Each wheel axle of a small robot runs in two ball bearings in a round housing, 44 mm across. This part closes the housing's outer end and keeps the bearings in; three are needed a year. Take the housing's end face as datum. The outer bearing lies 0.2 mm below it. Its outer ring, with the shield, measures 28 mm outside and 19.6 mm inside, and a 19 mm sleeve turns with the axle through the middle. Four M4 screws with button heads 2.2 mm high pass through at 45° to the vertical, on a 35 mm circle, and clamp the whole stack to the gearbox behind. Screw heads on the turning wheel sweep past 5.3 mm above the datum. Allow 130 N of outward thrust from the axle. The place is dry but dusty.

A flat ring is enough here, laser-cut from 2 mm aluminium with no bends.

The thickness comes from the room above. Cover and screw heads take 2 + 2.2 = 4.2 mm of the 5.3 mm, which leaves 1.1 mm to the turning heads. A 3 mm sheet would leave 0.1 mm.

The 25 mm hole overlaps the bearing's outer ring by 1.5 mm all round, and clears the turning sleeve by 3 mm. The outside matches the housing's 44 mm. The four holes are 4.5 mm, for M4 with clearance.

Strength is no concern: 130 N acts about 4 mm inside the screw circle, and bends the ring with roughly 10 MPa. The 0.2 mm below the face means that the cover doesn't squeeze the bearings when the screws are tightened.

CAD program (OpenSCAD, mm):

```openscad
// Bearing cover.

$fn = 96;

SHEET = 2; // thickness of the aluminium
M4_CLEAR = 4.5;
GEARBOX_PCD = 35;
CASE_D = 44;
COVER_HOLE = 25;

module face_screws() {
    for (k = [0:3])
        rotate(45 + 90 * k)
            translate([GEARBOX_PCD / 2, 0])
                children();
}

module cover_outline() {
    difference() {
        circle(d = CASE_D);
        circle(d = COVER_HOLE);
        face_screws() circle(d = M4_CLEAR);
    }
}

linear_extrude(SHEET) cover_outline();
```
